Links snap together by hand into the two tracks of an indoor toy chassis. A builder must be able to make a track of any length.

- Hinge pitch is 12 mm. Every link joins an equal one.
- The wheels have 10 teeth, with the hinges on a 19.4 mm radius. Teeth are 2.6 mm thick, taper to 1 mm at the tip and reach 20.7 mm radius. The wheel's rim has 15 mm radius.
- The track hangs slack and must find the teeth again when it wanders sideways.
- From the track's centre line, the hull is 19.1 mm inward. There is 19 mm of room outward.
- On the ground run the hinges lie 2.5 mm below the hull's lowest point, which needs 7 mm of clearance.
- Pull is 2 N in a skid turn and up to 12 N if the track jams.

The chassis needs 1,360,000 links a year.

At 1.36 million a year the hinge must come out of the mould finished, without a separate pin. One end has a 2.4 mm bar, the other two clips with a 1.8 mm mouth. Each jaw springs by 0.3 mm. Jaws 1.1 mm thick run up to the shoe, about 3.8 mm, so the strain is 1.5 x 1.1 x 0.3 / 3.8² = 3.4 %. Acetal takes that repeatedly.

The mouths face the wheels, square to the pull. At 2 N a jaw sees 1 x 2.8 / 0.30 = 9 MPa. At 12 N it sees 55 MPa, close to yield, so a jam needs testing.

Two horns straddle the teeth with 0.25 mm a side. Their lane flares to 6.4 mm and catches a link 2.7 mm off line.

The shoe is 38 mm wide. Its ribs end 5.6 mm from the hinge line, which gives up to 8.1 mm of ground clearance. Two slides draw the clips' pockets.

CAD program (CadQuery, mm):

```python
"""Track link. The hinges lie along Y at z = 0: a cross bar at -X, two clips at +X. The tread faces +Z.

Two horns straddle the wheel's teeth, and their flared lane gathers a link that comes in 2.7 off line."""

import math

import cadquery as cq

U = 8
WIDE = 7.4  # the bosses round the two holes are 0.4 wider
HOLE = 4.9
RECESS, RECESS_DEEP = 6.2, 0.8
RUN = 0.2  # play of the hinge
LINK_PITCH, LINK_WIDE, LINK_GAP = 12, 38, 0.4
SHOE_UNDER, SHOE_TOP, RIB_TOP = 2.8, 4.2, 5.6  # above the hinge
RIB, RIB_RUN_OUT = 1.4, 3
BAR, CLIP_MOUTH = 2.4, 1.8
CLIP_X = (LINK_PITCH - RUN) / 2  # the play lies behind the bar, so that a pulled track has the true pitch
LUG_R, CLIP_R = SHOE_UNDER - RUN / 2, 2.4  # the lugs bear under the next link's tongue
CLIP_LANE, LUG_LANE, TONGUE = (1.55, 3.05), (3.25, 4.25), 5  # from the link's middle
NOTCH_DEEP = 2.6
HORN_X, HORN_LONG, HORN_DEEP, HORN_ANGLE = -0.1, 5.4, 3.2, 82
FLARE_DEEP, FLARE_MOUTH = 0.6, 3.2  # the lane of the teeth opens from this depth to this half width
ON = (True, True, False)


def arch(r, wide):
    """A half round of radius r about the hinge, carried straight up to the shoe."""
    return (
        cq.Workplane("XZ")
        .moveTo(-r, 0)
        .threePointArc((0, -r), (r, 0))
        .lineTo(r, SHOE_UNDER)
        .lineTo(-r, SHOE_UNDER)
        .close()
        .extrude(wide / 2, both=True)
    )


def clip_pocket():
    """The room between the two jaws of a clip, about its hinge. It runs up to the shoe, so that the jaws are long enough to spring."""
    return arch((BAR + RUN) / 2, 2 * CLIP_LANE[1]).edges("|Y and >Z").fillet(0.4)


half, long, tongue = LINK_PITCH / 2, LINK_PITCH - LINK_GAP, NOTCH_DEEP - LINK_GAP / 2

link = cq.Workplane("XY", origin=(0, 0, SHOE_UNDER)).box(long, LINK_WIDE, SHOE_TOP - SHOE_UNDER, centered=ON)
for x, start in ((-long / 2 + 1.3, TONGUE + 0.6), (0, U), (long / 2 - 1.9, 0)):
    rib = (
        cq.Workplane("YZ", origin=(x, 0, 0))
        .polyline([(start, SHOE_TOP), (LINK_WIDE / 2, SHOE_TOP), (LINK_WIDE / 2 - RIB_RUN_OUT, RIB_TOP), (start, RIB_TOP)])
        .close()
        .extrude(RIB / 2, both=True)
    )
    link = link.union(rib).union(rib.mirror("XZ"))

top = cq.Workplane("XY", origin=(0, 0, SHOE_TOP))
link = (
    link.union(top.pushPoints([(0, U), (0, -U)]).circle(WIDE / 2 + 0.2).extrude(RIB_TOP - SHOE_TOP))
    .union(top.box(RIB, U + 1, 0.7, centered=ON))
    .union(cq.Workplane(obj=cq.Solid.makeCone(2.2, 1.6, 1.1, cq.Vector(0, 0, SHOE_TOP))))
    .union(
        cq.Workplane("XY", origin=(half, 0, SHOE_UNDER))
        .box(2 * tongue, 2 * TONGUE, SHOE_TOP - SHOE_UNDER + 0.7, centered=ON)
    )
    .cut(
        cq.Workplane("XY", origin=(-half, 0, SHOE_UNDER))
        .box(2 * NOTCH_DEEP, 2 * TONGUE + LINK_GAP, U, centered=ON)
    )
)

mouth = (
    cq.Workplane("XZ")
    .polyline([(-CLIP_MOUTH / 2, 0), (-CLIP_MOUTH / 2, -1.2), (-1.6, -CLIP_R), (1.6, -CLIP_R), (CLIP_MOUTH / 2, -1.2),
               (CLIP_MOUTH / 2, 0)])
    .close()
    .extrude(CLIP_LANE[1], both=True)
)
clip = arch(CLIP_R, CLIP_LANE[1] - CLIP_LANE[0]).cut(clip_pocket()).cut(mouth)
horn_in = (SHOE_UNDER + HORN_DEEP) / math.tan(math.radians(HORN_ANGLE))

for side in (1, -1):
    lug_plane = cq.Workplane("XZ", origin=(0, side * sum(LUG_LANE) / 2, 0))
    lug_half = (LUG_LANE[1] - LUG_LANE[0]) / 2
    lug = (
        lug_plane.polyline([(-half, -1.5), (-0.5, -1.5), (0.5, SHOE_UNDER), (NOTCH_DEEP - half, SHOE_UNDER),
                            (NOTCH_DEEP - half, 1.5), (-half, 1.5)])
        .close()
        .extrude(lug_half, both=True)
        .union(lug_plane.center(-half, 0).circle(LUG_R).extrude(lug_half, both=True))
    )
    horn = (
        cq.Workplane("XZ", origin=(HORN_X, side * (CLIP_LANE[0] + LUG_LANE[1]) / 2, 0))
        .polyline([(-HORN_LONG / 2, SHOE_UNDER), (HORN_LONG / 2, SHOE_UNDER),
                   (HORN_LONG / 2 - horn_in, -HORN_DEEP), (horn_in - HORN_LONG / 2, -HORN_DEEP)])
        .close()
        .extrude((LUG_LANE[1] - CLIP_LANE[0]) / 2, both=True)
    )
    link = link.union(lug).union(clip.translate((CLIP_X, side * sum(CLIP_LANE) / 2, 0))).union(horn)

flare = (
    cq.Workplane("YZ")
    .polyline([(-FLARE_MOUTH, -HORN_DEEP), (FLARE_MOUTH, -HORN_DEEP), (CLIP_LANE[0], -FLARE_DEEP), (-CLIP_LANE[0], -FLARE_DEEP)])
    .close()
    .extrude(LINK_PITCH, both=True)
)
bar = cq.Workplane("XZ", origin=(-half, 0, 0)).circle(BAR / 2).extrude(LUG_LANE[0] + 0.5, both=True)
link = link.cut(flare).union(bar)

link = (
    link.faces(">Z")
    .workplane(origin=(0, 0, RIB_TOP))
    .pushPoints([(0, U), (0, -U)])
    .cboreHole(HOLE, RECESS - 0.2, RECESS_DEEP)
)

result = link
```
